- Covers the place where a waist belt turns round a bar in a hip plate, so that clothes and the moving leg hinge don't catch on it.
- Datum: the middle of the bar, on the plate's outer face.
- The belt is 50 mm wide. Its two plies run forward from the bar and stand 2.45 mm off the plate.
- The slots beside the bar reach 9.5 mm behind and ahead of the datum. On one side of the body the belt's ends meet 44.5 mm ahead, under its outer ply, between two boxes of stitches that reach from 11.5 to 77.5 mm ahead.
- Two 16 mm posts stand on the plate: one 19.5 mm behind and 7 mm below the datum, the other 32 mm behind and 6 mm above.
- Padding begins 36.5 mm above the datum.
- A hinge lug swings past 7.5 mm off the plate.
- Must come off to reach the belt. Sweat, rain, rubbing.
- 1,200 a year.

With the lug passing 7.5 mm off the plate and the belt already 2.45 mm high, a moulded cap would be tight. Coated cloth 1.5 mm thick brings the total to just under 4 mm and leaves about 3.5 mm.

The piece is 94 mm long, from 40.5 mm behind the datum to 53.5 mm ahead, so it also hides the place where the belt's ends meet. The last 24 mm of the stitches there show ahead of it, flat on the belt. It stands 72 mm high. That bridges the 50 mm belt and comes down to lie flat on the plate above and below, where hook-and-loop tape glued to the plate holds it and lets it peel off, and it ends 0.5 mm under the padding.

The two posts would lift its rear edge. A notch 32 mm high and 31 mm deep, with 6 mm corners, goes round both with at least 1 mm to spare and ends level with the rear slot's edge.

A row of stitches runs 3 mm inside the four edges, broken by the notch. Cloth of one thickness with a plain outline is simply cut from the roll.

The part in CadQuery (millimetres):

```python
"""Belt sleeve, as it lies on the right side: x up, y away from the plate, z forward. The left one is the same piece turned end for end.

The origin is the sleeve's middle, 6.5 ahead of the brief's datum and half the cloth's thickness (0.75) off the plate.
"""

import math
import cadquery as cq

SEAM_R = 0.6
SEAM_DEPTH = 0.25
HEM = 3
WEB_T = 1.2
LAYER_GAP = 0.05
PLY = WEB_T + LAYER_GAP
BELT_W = 50
SLEEVE_T = 1.5
SLEEVE_SIZE = (94, 72)
SLEEVE_BEND = 2.5
SLEEVE_NOTCH = (32, 31, 6)  # round the two posts: height, depth and corner


def polar(radius, angle, centre=(0, 0)):
    return (centre[0] + radius * math.cos(math.radians(angle)), centre[1] + radius * math.sin(math.radians(angle)))


def band(half, low, high):
    """The section of a bent strip between two heights: lines and true arcs."""
    r, top = SLEEVE_BEND, WEB_T + PLY
    crest, foot = BELT_W / 2 + 0.5, BELT_W / 2 + 0.5 + 2 * r
    slope = 90 - 2 * math.degrees(math.atan((2 * r - top) / (2 * r)))

    def bends(h):
        """Start, middle and end of each arc at a height from the cloth's middle."""
        arcs = [
            ((-foot, r), r - h, -90, slope - 90),
            ((-crest, top - r), r + h, 90 + slope, 90),
            ((crest, top - r), r + h, 90, 90 - slope),
            ((foot, r), r - h, -90 - slope, -90),
        ]
        return [[polar(radius, a, centre) for a in (start, (start + end) / 2, end)] for centre, radius, start, end in arcs]

    profile = cq.Workplane("XY").moveTo(-half, low)
    for start, middle, end in bends(low):
        profile = profile.lineTo(*start).threePointArc(middle, end)
    profile = profile.lineTo(half, low).lineTo(half, high)
    for start, middle, end in reversed(bends(high)):
        profile = profile.lineTo(*end).threePointArc(middle, start)
    return profile.lineTo(-half, high).close()


def box_stitch():
    """The furrow of a box of stitches on the sleeve's outer face."""
    across, half, face = SLEEVE_SIZE[0] - 2 * HEM, SLEEVE_SIZE[1] / 2 - HEM, SLEEVE_T / 2
    outer = band(half + SEAM_R, face - SEAM_DEPTH, face + SEAM_DEPTH).extrude(across / 2 + SEAM_R, both=True)
    # the furrow's inner end walls lean slightly outward
    inner = (
        cq.Workplane("XY")
        .polyline([(-32.4015, 0), (32.4015, 0), (32.6016, 5), (-32.6016, 5)])
        .close()
        .extrude(across / 2 - SEAM_R, both=True)
    )
    return outer.cut(inner)


def belt_sleeve():
    """It bridges the belt's two plies and lies on the hip plate above and below them."""
    return band(SLEEVE_SIZE[1] / 2, -SLEEVE_T / 2, SLEEVE_T / 2).extrude(SLEEVE_SIZE[0] / 2, both=True)


def sleeve_notch():
    """Open toward the sleeve's rear edge."""
    high, deep, corner = SLEEVE_NOTCH
    return (
        cq.Workplane("XY")
        .box(high, 20, 2 * deep)
        .edges("|Y")
        .fillet(corner)
        .translate((0, 0, -SLEEVE_SIZE[0] / 2))
    )


result = belt_sleeve().cut(box_stitch()).cut(sleeve_notch())
```
